Six upright posts stand at the ends of a wafer-processing machine's welded steel frame, three at each end. Two stand at the front side of the door openings; four belong to the two rear rows. Heights are from the floor.

- Stand on beams whose top is at 160 and carry rails whose underside is at 1,850. Beams and rails are 60 wide.
- The outer face lies directly behind plastic end panels 10 thick, held by M5 x 20 screws on the post's centre line.
- Rear rows: screws at 250, 1,120 and 1,800.
- Door posts: screws at 495, 882, 906, 1,220 and 1,537. Two panels meet at 893.
- The panels cover the post's whole outer face.
- Earthquake: 0.2 g sideways on 2,800 kg is 5.5 kN. Count it on the 14 posts of the rear rows, 390 N each, with both ends held rigid.
- 72 a year, preferably of one kind.

One post can serve all six places if it has both screw patterns. It therefore has eight M5 threads in a line on its outer face, three for the rear rows and five for the door posts. Those that a place doesn't use disappear behind the panel. Turned half round, the same post fits the other end of the machine.

It is 60 x 60 box section in S235, to match the beams and rails, sawn to 1,690, drilled and tapped, then welded in and painted with the frame.

The wall is 5 thick for the threads: the screws pass 10 of panel and find six turns of M5, with no nuts or inserts in a closed tube.

Strength follows easily. With both ends held, 390 N sideways gives 390 x 1.69/2 = 330 N m at the welds, about 20 MPa against a yield of 235. The nearest thread is 50 from the upper end, where 94% of that moment is left, about 18 MPa. Even three times as much at the hole's edge, under 60 MPa, is far below the yield.

The model, in OpenSCAD:

```openscad
// End post. Tapped for the panels both behind and before the doors.

$fn = 96;

THREAD_PITCH = 0.8;  // M5

HEIGHT = 1920;
SKIRT = 60;
SHEET = 10;
POST = 60;
BEAM = 100;
TAPPED_WALL = 5;
END_Y = [SHEET, SHEET + POST];
POST_Z = [SKIRT + BEAM, HEIGHT - SHEET - POST];

SCREW_D = 5;
SCREW_LENGTH = 20;
AISLE_SCREWS_Z = [495, 882, 906, 1220, 1537];
BACK_SCREWS_Z = [250, 1120, 1800];

module rounded_square(size, r) {
    offset(r = r)
        square(size - 2 * r, center = true);
}

module box_section(size, length, wall) {
    linear_extrude(height = length)
        difference() {
            rounded_square(size, 2 * wall);
            rounded_square(size - 2 * wall, wall);
        }
}

// Threads at the major diameter, from the seats under the screw heads at y = 0.
module tapped(places) {
    for (z = places)
        translate([0, 0, z])
            rotate([-90, 0, 0])
                cylinder(d = SCREW_D, h = SCREW_LENGTH + ceil(3.5 * THREAD_PITCH));
}

difference() {
    translate([0, (END_Y[0] + END_Y[1]) / 2, POST_Z[0]])
        box_section(POST, POST_Z[1] - POST_Z[0], TAPPED_WALL);
    tapped(BACK_SCREWS_Z);
    tapped(AISLE_SCREWS_Z);
}
```
